The lower link of a lamp's arm is a metal frame 33 mm wide whose front needs a smooth, coloured face that hands may grip. Along the link from the shoulder axis, the frame's front lies 12.5 mm forward of the axes at 30 mm, 9.5 at 50, 8 at 120 and 12.5 at 141; from 30 and 141 mm outward it stays at 12.5. These are the corners of its line; those at 50 and 120 mm are rounded by radii of 120 and 70 mm, which brings the front to about 9.7 and 8.5 mm there. Its sides are recessed to 30 mm width for the part, with the front edges there bevelled by 0.7 mm from 25 to 140 mm, and fixed plates stand 19 mm either side of the middle at the shoulder. Tapping screws of 2.2 mm come from behind on the middle line at 79 and 117 mm, through gaps 8.2 mm wide, and their seats end 9 mm behind the straight line between the corners at 50 and 120 mm. The link leans 75° forward over a fixed turret, where a finger could be caught. 1,000 a year.

Hidden screws and a long curved face call for a moulding, here PC-ABS with paint. The part is a channel: a 1.5 mm front, and skirts that fill the recesses in the frame's sides. Two posts reach 9 mm back to the screws' seats, 4.8 mm thick at the root, with 1.7 mm pilot holes for the tapping screws. No fastener shows from the front.

Near both ends the cover's face runs on in a straight slope and rises off the frame, so a wall closes each end. The front edge of each end has a 1 mm radius, for the sake of a finger caught over the turret. The same radius runs on down the edges where the ends meet the skirts' outer sides, and along the skirts' rear edges. Toward the ends they all stand up to about 1 mm proud of the frame, so with only the front edges rounded a finger could still meet a sharp edge there. Of the skirts' thickness of 1.45 mm, the radius leaves 0.45 mm flat at the rim. The skirts flare outward by about 1 mm toward the ends and still clear the shoulder's plates. Skirts and posts have 0.7° of draft, so the cover leaves the mould toward its open back. The long front edges are rounded by 2.2 mm outside and by 0.7 mm inside, and the posts have 0.4 mm fillets at their roots.

The model, in CadQuery:

```python
"""Lower front cover."""

import math
import cadquery as cq

LOWER_L = 188
TAPPING_PILOT = 1.7
LINK_HALF = 16.5
RECESS_Z = 15
COVER_T = 1.5
COVER_EDGE = 2.2
COVER_DRAFT = 0.7
POST_D = 4.8
POST_L = 9
COVER_NOSE = 1  # radius on the front cover's ends and all round its skirts
COVER_FILLET, POST_FILLET = 0.7, 0.4  # radii inside the front cover
LOWER = dict(
    front=[(30, 12.5), (50, 9.5, 120), (120, 8, 70), (141, 12.5)],
    skirt=[(12, 25.5), (22, 2.5, 9), (46, -1.3, 80), (123, -3.6, 60), (150, 1.5, 6), (143, 25)],
    flare=[(10, 1.2), (46, 0, 100), (123, 0, 60), (155, 1.4)],
    hollow=(19, 144.5), posts=(79, 117))


def moved_by(points, by):
    return [(p[0] + by[0], p[1] + by[1], *p[2:]) for p in points]


def slope(degrees):
    return math.tan(math.radians(degrees))


def outline(corners, workplane):
    """A closed wire through the corners, each rounded by its own radius."""
    turns = []
    for before, corner, after in zip(corners[-1:] + corners[:-1], corners, corners[1:] + corners[:1]):
        at, radius = cq.Vector(*corner[:2]), corner[2] if len(corner) > 2 else 0
        back, on = (cq.Vector(*before[:2]) - at).normalized(), (cq.Vector(*after[:2]) - at).normalized()
        half = back.getAngle(on) / 2
        reach = radius / math.tan(half)
        middle = at + (back + on).normalized() * (radius / math.sin(half) - radius) if radius else None
        turns.append((at + back * reach, middle, at + on * reach))
    sketch = workplane.moveTo(turns[0][0].x, turns[0][0].y)
    for (start, middle, end), following in zip(turns, turns[1:] + turns[:1]):
        if middle is not None:
            sketch = sketch.threePointArc((middle.x, middle.y), (end.x, end.y))
        if (following[0] - end).Length > 1e-6:
            sketch = sketch.lineTo(following[0].x, following[0].y)
    return sketch.close()


FAR_OFF = 40  # beyond any face of a link


def height(line, x):
    """y of a line of corners at x; its end stretches run on."""
    a, b = next(((a, b) for a, b in zip(line, line[1:]) if x <= b[0]), line[-2:])
    return a[1] + (b[1] - a[1]) * (x - a[0]) / (b[0] - a[0])


def run_on(line, start, end, lift=0):
    """That line from start to end, moved forward by lift."""
    return moved_by([(start, height(line, start)), *(c for c in line[1:-1] if start < c[0] < end), (end, height(line, end))], (0, lift))


def right_across(corners):
    """The outline through the corners, extruded right across the link."""
    return outline(corners, cq.Workplane("XY", origin=(0, 0, -FAR_OFF))).extrude(2 * FAR_OFF)


def behind(line):
    """All that lies behind a line of corners, right across the link."""
    return right_across([*line, (line[-1][0], -FAR_OFF), (line[0][0], -FAR_OFF)])


def drafted_bar(link, half):
    """A bar along the link, half wide each way at the frame's front and more where the skirts flare, that widens toward the back."""
    top = max(c[1] for c in link["front"]) + 4 * COVER_T  # clear of the face where it rises toward the ends
    side = moved_by(link["flare"], (0, half - 4 * COVER_T * slope(COVER_DRAFT)))
    corners = [*side, *((x, -z, *r) for x, z, *r in side[::-1])]
    front = outline(corners, cq.Workplane("XZ", origin=(0, top, 0))).val()
    back = front.offset2D(FAR_OFF * slope(COVER_DRAFT), "intersection")[0].translate(cq.Vector(0, -FAR_OFF, 0))
    return cq.Workplane(obj=cq.Solid.makeLoft([front, back], True))


def rounded_bar(link, line, half, radius):
    """The drafted bar behind that line, rounded along both its front edges."""
    return (
        behind(line)
        .intersect(drafted_bar(link, half))
        .edges()
        .filter(lambda e: e.BoundingBox().zlen < COVER_EDGE and e.BoundingBox().ymin > 0)
        .fillet(radius)
    )


def cover_block(link):
    """The front cover's outer shape, solid."""
    block = rounded_bar(link, run_on(link["front"], 5, 160, COVER_T), LINK_HALF, COVER_EDGE)
    block = block.intersect(right_across(link["skirt"]))
    # From the ends' front edges the radius runs on round both skirts, as their edges join smoothly.
    return block.edges("|Z").sort(lambda e: e.Center().y)[-2:].fillet(COVER_NOSE)


def post_end(link, x):
    return height(link["front"], x) - POST_L


def cover_room(link):
    """The inside of the front cover. Where its ends rise off the frame, a wall closes each."""
    first, *rest = run_on(link["front"], *link["hollow"])
    (start, y0), (end, y1) = moved_by([link["front"][0], link["front"][-1]], (0, 0.1))
    room = rounded_bar(link, [(*first, COVER_NOSE), *rest], RECESS_Z + 0.05, COVER_FILLET)
    for line in ([(0, y0), (start - 2, y0)], [(end + 2, y1), (LOWER_L, y1)]):
        room = room.union(rounded_bar(link, line, RECESS_Z + 0.05, COVER_FILLET))
    return room


link = LOWER

lean = POST_L * slope(COVER_DRAFT)
cover = cover_block(link).cut(cover_room(link))
for x in link["posts"]:
    foot, forward = cq.Vector(x, post_end(link, x), 0), cq.Vector(0, 1, 0)
    post = cq.Solid.makeCone(POST_D / 2 - lean, POST_D / 2, POST_L + 0.5, foot, forward)
    pilot = cq.Solid.makeCone((TAPPING_PILOT + lean) / 2, (TAPPING_PILOT - lean) / 2, POST_L + POST_FILLET, foot, forward)
    cover = (
        cover.union(cq.Workplane(obj=post))
        .edges(cq.selectors.NearestToPointSelector((x, height(link["front"], x), 0)))
        .fillet(POST_FILLET)
        .cut(cq.Workplane(obj=pilot))
    )

result = cover
```
